Design a propeller, 127 mm in diameter, that turns anticlockwise seen from above and lifts a racing quadcopter with 14 N at 30,000 rpm for about 0.16 N m; it may reach 33,000 rpm on a full battery, will hit grass and gates, is replaced often, and 1,200 are needed a year. With the motor's seat as datum at z = 0, the seat is 13 mm across and grooved, a 5 mm shaft rises 13.3 mm from it, and an M5 lock nut, 6.3 mm high with an 11.8 mm flange, clamps the hub with 1 kN. The motor's rim, 28.4 mm across, lies 2.4 mm below the seat, and the next propeller's axis is 140 mm away.

The diameter is fixed, so thrust has to come from blade area and pitch. I use three blades, each lifting 4.7 N. Their pitch peaks at about 3.5 inches: 44 mm out, the blade rises 3.1 mm over 9.5 mm, or 90 mm a turn. The thrust is an estimate to be tested.

Polycarbonate is tough enough to flex in a crash where a stiffer plastic snaps, and moulding makes the twisted blades cheaply. Blade edges are 0.7 mm thick so that they fill.

The blades thin from 2.2 mm at the root to 1.15 mm at the tip, which keeps mass off the tips. At 33,000 rpm a blade pulls on its root with about 320 N. On some 15 mm² that is 21 MPa, with bending to be added. Polycarbonate cracks from sharp inside corners, and a blade that met the hub in one could fly off, so a 0.4 mm radius runs all round each root. It ends about 0.1 mm below the hub's top; a radius of 0.5 mm would reach the top edge.

The hub is solid, 13.4 mm across and 6.2 mm high, which leaves the shaft room for the whole nut. Under the nut's flange it bears about 11 MPa. Its bore is reamed to 5.02 mm, because play there would unbalance the rotor.

The model, in CadQuery:

```python
"""Propeller CCW."""

import math
import cadquery as cq

MOUTH = 0.3
HUB_D, HUB_H, HUB_BORE, HUB_DRAFT, BLADES = 13.4, 6.2, 5.02, 0.7, 3  # the hub is solid, and reamed to a push fit on the shaft
BLADE_EDGE = 0.7
ROOT_R = 0.4  # all round each blade's root, against cracks; it ends just below the hub's top
BLADE = [  # station, leading edge y and z, trailing edge y and z, thickness, camber
    (4, 3.6, 4.9, -3.0, 1.6, 2.2, 0.0),
    (10, 5.8, 5.6, -4.8, 0.5, 1.9, 0.3),
    (17, 7.2, 5.8, -5.4, -0.3, 1.7, 0.5),
    (25, 7.8, 5.4, -4.8, -0.4, 1.5, 0.6),
    (34, 7.6, 4.5, -3.8, -0.1, 1.4, 0.5),
    (44, 6.4, 3.2, -3.1, 0.1, 1.3, 0.4),
    (53, 4.7, 2.1, -3.1, 0.2, 1.2, 0.3),
    (60, 2.6, 1.3, -3.4, 0.1, 1.15, 0.1),
    (63.4, 0.0, 0.7, -3.7, 0.1, 1.15, 0.0),
]


def camber_line(row, hand, lift=0):
    """Points of one blade section from its leading to its trailing edge: the upper face (lift 1), the lower (-1) or the middle (0)."""
    x, lead_y, lead_z, trail_y, trail_z, thick, camber = row
    stretch = math.hypot(lead_y - trail_y, lead_z - trail_z) / (lead_y - trail_y)
    points = []
    for f, full in ((0, 0), (0.12, 0.7), (0.35, 1), (0.7, 0.75), (1, 0)):
        half = stretch * (BLADE_EDGE + (thick - BLADE_EDGE) * full) / 2
        points.append(cq.Vector(x, hand * (lead_y + f * (trail_y - lead_y)), lead_z + f * (trail_z - lead_z) + 4 * camber * f * (1 - f) + lift * half))
    return points


def blade(hand):
    sections = []
    for row in BLADE:
        upper, lower = camber_line(row, hand, 1), camber_line(row, hand, -1)[::-1]
        sections.append(cq.Wire.assembleEdges([
            cq.Edge.makeSpline(upper),
            cq.Edge.makeLine(upper[-1], lower[0]),
            cq.Edge.makeSpline(lower),
            cq.Edge.makeLine(lower[-1], upper[0]),
        ]))
    return cq.Workplane(obj=cq.Solid.makeLoft(sections))


hand = 1

lean = HUB_H * math.tan(math.radians(HUB_DRAFT))
prop = cq.Workplane(obj=cq.Solid.makeCone(HUB_D / 2, HUB_D / 2 - lean, HUB_H))
prop = prop.rotate((0, 0, 0), (0, 0, 1), 180 / BLADES)  # turned, so that its seam lies between two blades
for i in range(BLADES):
    prop = prop.union(blade(hand).rotate((0, 0, 0), (0, 0, 1), i * 360 / BLADES))
prop = prop.faces("%CONE").edges("%BSPLINE").fillet(ROOT_R)

bore = cq.Workplane("XY").circle(HUB_BORE / 2).extrude(HUB_H)
lead_in = cq.Workplane(obj=cq.Solid.makeCone(HUB_BORE / 2 + MOUTH, HUB_BORE / 2 - 0.1, MOUTH + 0.1))

result = prop.cut(bore).cut(lead_in)
```
